- Fixed part of an openable, gold-look keyring: round 4.4 mm section, 32.5 mm outside. Datum: ring centre, X right, Y up, in mm.
- Gate: turns 45° inward about (11.66, −8.95). Tongue 1.6 thick, end radius 1.25; heel 0.7 thick. Its stop faces lie at 120° from the pivot when shut.
- Gate's tip: 1.8 step through (8.7, 10.4) at −35°, leads at 12° (inner) and −4° (outer), V seat 2.4 wide, up to 1.1 deep, its floor at 7° through the step's outer end.
- Pivot pin: 1.33, with a 1.5 grip at the rear.
- Ball, 2 across: centre 2.45 from the pivot along 212.5°, offset 0.35 inward. Behind it, a coil 2 across and 7.95 long.
- Rings of 1.4 and 0.8 wire hang together at the bottom.
- Loads: 50 N pull there; 240 N on the open stop.
- Sweat and rain; 20,000 a year.

Fork, nose and hanging eye in one piece, 20,000 times a year, point to zinc die casting, then polishing and gold plating. The die parts in the ring's middle plane, and one slide forms the fork.

Ball and coil need 2.45 + 0.8 + 7.95 = 11.2 mm from the pivot, as the ball sinks 0.2 mm into the coil. A 1.7 mm pilot, cored 7 mm deep, leads the 2.1 mm drill that goes on to that depth. The bore is straight and the ring curved, so only 0.5 mm of wall remains at the floor.

The fork is 1.75 mm wide at its root, 0.15 mm more than the tongue. A 1 mm slit takes the heel, and the shoulders beside it stop the gate at 45°. On the nose, a V rib enters the gate's seat, while the leads stand back 0.2 mm so that the rib's flanks locate.

The eyelet's 4.3 mm hole takes both wires. Its neck, 2.7 × 2.1 mm, sees 50 / 4.7 = 11 MPa.

CAD program (FreeCAD, mm):

```python
"""Ring body. The casting with its spring bore and rivet hole."""

import FreeCAD as App
import Part
from FreeCAD import Vector
from math import cos, radians, sin, tan

RING_OD = 32.5
SECTION = 4.4
RING_R = (RING_OD - SECTION) / 2
DRAFT = 2
NOSE_AT = Vector(8.7, 10.4, 0)
STEP_L, STEP_ANGLE, STEP_R = 1.8, -35, 1.5
INNER_LEAD, OUTER_LEAD, LEAD_L = 12, -4, 7
NOSE_PLAY = 0.2  # at the leads and under the V, so that only its flanks touch
VEE_W, VEE_DEPTH = 2.4, 1.1  # a V across the step centres the gate and is its shut stop
VEE_FLOOR = 7  # its floor slopes as the gate's tip moves
PIVOT_R, PIVOT_ANGLE = 14.7, -37.5
CHEEK_R = 2.3
SWING = 45
PIVOT_HOLE = 1.4  # in tongue and cheeks
SLOT_W, SLOT_DRAFT, ROOT_DEPTH = 1.75, 0.5, 1.45  # the width is at the fork's root
SLIT_W, SLIT_DEPTH = 1, 2.7  # for the heel, between the two shoulders that stop the gate
SLIT_R = 1.9  # the slit runs round the pivot, so that the open heel clears the bore's lip
BORE_D, BORE_DEPTH = 2.1, 11.2  # depth from the pivot
BORE_OFFSET, BORE_TILT = 0.35, 20
PILOT_D, PILOT_DEPTH, PILOT_DRAFT = 1.7, 7, 2  # cored to lead the drill
DRILL_POINT = 118
LINK_ID = 4.3
EYELET_DROP, EYELET_W = 20.5, 1.6
EYELET_R = (LINK_ID + EYELET_W) / 2
NECK_W, NECK_BLEND = 2.7, 0.3
EYELET_T, NECK_T = 2.2, 2.1  # deep against a sideways knock

X, Y, Z = Vector(1, 0, 0), Vector(0, 1, 0), Vector(0, 0, 1)


def polar(length, angle):
    return Vector(length * cos(radians(angle)), length * sin(radians(angle)), 0)


PIVOT = polar(PIVOT_R, PIVOT_ANGLE)
HINGE_ANGLE = PIVOT_ANGLE - BORE_TILT
STOP_ANGLE = 180 + BORE_TILT + SWING / 2  # of the body's shoulder


def at_hinge(shape):
    """Moves a shape from the hinge's own frame to the pivot."""
    return shape.rotated(Vector(0, 0, 0), Z, HINGE_ANGLE).translated(PIVOT)


def prism(points, direction):
    return Part.Face(Part.makePolygon(points + points[:1])).extrude(direction)


def slot_face(centre, length, width, along, across):
    """A face with round ends; the length is over all."""
    run, side, tip = along * ((length - width) / 2), across * (width / 2), along * (length / 2)
    return Part.Face(Part.Wire([
        Part.LineSegment(centre - run - side, centre + run - side).toShape(),
        Part.Arc(centre + run - side, centre + tip, centre + run + side).toShape(),
        Part.LineSegment(centre + run + side, centre - run + side).toShape(),
        Part.Arc(centre - run + side, centre - tip, centre - run - side).toShape(),
    ]))


def gate_window(nose_play):
    """The outline that parts the gate from the body: the step at the nose, and a line through the pivot."""
    inner_shift, outer_shift = (nose_play / sin(radians(lead - STEP_ANGLE)) for lead in (INNER_LEAD, OUTER_LEAD))
    crest = NOSE_AT - polar(STEP_L / 2 + inner_shift, STEP_ANGLE)
    foot = NOSE_AT + polar(STEP_L / 2 - outer_shift, STEP_ANGLE)
    inner, outer = (PIVOT + polar(1, HINGE_ANGLE) * x for x in (-SECTION, SECTION))
    return [inner, outer, Vector(RING_OD, 0, 0), foot + polar(LEAD_L, OUTER_LEAD), foot, crest,
            crest - polar(LEAD_L, INNER_LEAD)]


def window_section(height):
    """The gate's window with its step rounded, as wide as the draft makes it at this height."""
    spread = height * tan(radians(DRAFT))
    corners = [p + Z * height for p in gate_window(NOSE_PLAY)]
    radii = [0, 0, 0, 0, -STEP_R, STEP_R, 0]  # negative at the foot, where the window is hollow
    normals = [(b - a).normalize().cross(Z) for a, b in zip(corners, corners[1:] + corners[:1])]
    bends = []
    for i, (corner, radius) in enumerate(zip(corners, radii)):
        before, after = normals[i - 1], normals[i]
        mitre = (before + after) * (1 / (1 + before.dot(after)))
        if radius:
            centre = corner - mitre * radius
            middle = (before + after).normalize()
            bends.append([centre + n * (radius + spread) for n in (before, middle, after)])
        else:
            bends.append([corner + mitre * spread])
    edges = []
    for bend, following in zip(bends, bends[1:] + bends[:1]):
        if len(bend) == 3:
            edges.append(Part.Arc(*bend).toShape())
        edges.append(Part.LineSegment(bend[-1], following[0]).toShape())
    return Part.Wire(edges)


def nose_vee(floor_play):
    """A rib on the body's step, and its seat in the gate's."""
    foot = NOSE_AT + polar(STEP_L / 2, STEP_ANGLE)
    up = polar(1, VEE_FLOOR + 90)
    above_floor = (
        Part.makeBox(4 * SECTION, 2 * SECTION, 4 * SECTION, Vector(-2 * SECTION, 0, -2 * SECTION))
        .rotated(Vector(0, 0, 0), Z, VEE_FLOOR)
        .translated(foot + up * floor_play)
    )
    start = NOSE_AT - polar(1.5 * STEP_L, STEP_ANGLE)
    inward = polar(1, STEP_ANGLE + 90)
    vee = prism(
        [start + inward * x + Z * z for x, z in ((-VEE_DEPTH, 0), (VEE_DEPTH, -VEE_W), (VEE_DEPTH, VEE_W))],
        polar(3 * STEP_L, STEP_ANGLE),
    )
    return vee.common(above_floor)


def swing_room():
    """A wedge on the pivot's inner side, between the flat shoulders of gate and body that meet as the open stop."""
    return at_hinge(prism(
        [Vector(0, 0, 0), polar(SECTION, STOP_ANGLE - SWING), polar(SECTION, STOP_ANGLE)],
        Z * SECTION,
    ))


def fork_slot(reach=2 * SECTION):
    """What the die's slide forms: the room between the cheeks, the heel's slit and the spring bore's pilot."""
    back, mouth = (SLOT_W / 2 + (y + ROOT_DEPTH) * tan(radians(SLOT_DRAFT)) for y in (-SECTION, reach))
    root, stop = polar(ROOT_DEPTH, BORE_TILT - 90), polar(SECTION, STOP_ANGLE)
    outer = root + polar(SECTION, BORE_TILT)
    drafted = prism(
        [Vector(-2 * SECTION, y, z) for y, z in ((-SECTION, back), (-SECTION, -back), (reach, -mouth), (reach, mouth))],
        X * (4 * SECTION),
    )
    room = (
        prism(
            [stop, Vector(0, 0, 0), root, outer, Vector(outer.x, reach, 0), Vector(stop.x, reach, 0)],
            Z * (2 * SECTION),
        )
        .translated(Z * -SECTION)
        .fuse(Part.makeCylinder(ROOT_DEPTH, 2 * SECTION, Vector(0, 0, -SECTION)))
        .common(drafted)
    )
    slit = Part.makeBox(-stop.x, SLIT_DEPTH, SLIT_W, Vector(stop.x, -SLIT_DEPTH, -SLIT_W / 2)).fuse(
        Part.makeCylinder(SLIT_R, SLIT_W, Vector(0, 0, -SLIT_W / 2))
    )
    pilot = Part.makeCone(
        PILOT_D / 2, PILOT_D / 2 - PILOT_DEPTH * tan(radians(PILOT_DRAFT)), PILOT_DEPTH,
        Vector(-BORE_OFFSET, 0, 0), Vector(0, -1, 0),
    )
    return at_hinge(room.fuse(slit).fuse(pilot).removeSplitter())


def ring_casting():
    """The C with nose, fork and eyelet, as it leaves the die."""
    width = RING_OD + SECTION
    window = Part.makeLoft([window_section(0), window_section(SECTION)], True, True)
    cheek = Part.makeCone(CHEEK_R, CHEEK_R - SECTION * tan(radians(DRAFT)), SECTION, PIVOT)
    half = (
        Part.makeBox(width, width, SECTION, Vector(-width / 2, -width / 2, 0))
        .cut(window)
        .cut(swing_room())
        .fuse(cheek)
    )
    neck = slot_face(Vector(0, -RING_R, 0), NECK_W, NECK_T, X, Z).extrude(
        Vector(0, -(EYELET_DROP - EYELET_R - RING_R), 0)
    )
    neck_root = App.BoundBox(-NECK_W, -RING_OD / 2 - NECK_BLEND, -NECK_T, NECK_W, -RING_R, NECK_T)
    eyelet = slot_face(Vector(EYELET_R, -EYELET_DROP, 0), EYELET_T, EYELET_W, Z, X).revolve(
        Vector(0, -EYELET_DROP, 0), Z, 360
    )
    body = (
        half.fuse(half.mirror(Vector(0, 0, 0), Z))
        .removeSplitter()
        .fuse(nose_vee(NOSE_PLAY))
        .removeSplitter()
        .common(Part.makeTorus(RING_R, SECTION / 2))
        .fuse(neck)
        .removeSplitter()
    )
    body = body.makeFillet(NECK_BLEND, [e for e in body.Edges if neck_root.isInside(e.BoundBox)])
    return body.fuse(eyelet).removeSplitter().cut(fork_slot())


point = BORE_D / 2 / tan(radians(DRILL_POINT / 2))
bore_profile = Part.Face(Part.makePolygon([
    Vector(0, SECTION, 0),
    Vector(0, -BORE_DEPTH - point, 0),
    Vector(BORE_D / 2, -BORE_DEPTH, 0),
    Vector(BORE_D / 2, SECTION, 0),
    Vector(0, SECTION, 0),
]))
spring_bore = at_hinge(bore_profile.revolve(Vector(0, 0, 0), Y, 360).translated(Vector(-BORE_OFFSET, 0, 0)))
rivet_hole = Part.makeCylinder(PIVOT_HOLE / 2, 2 * SECTION, PIVOT - Z * SECTION)

result = ring_casting().cut(spring_bore).cut(rivet_hole).removeSplitter()
Part.show(result)
```
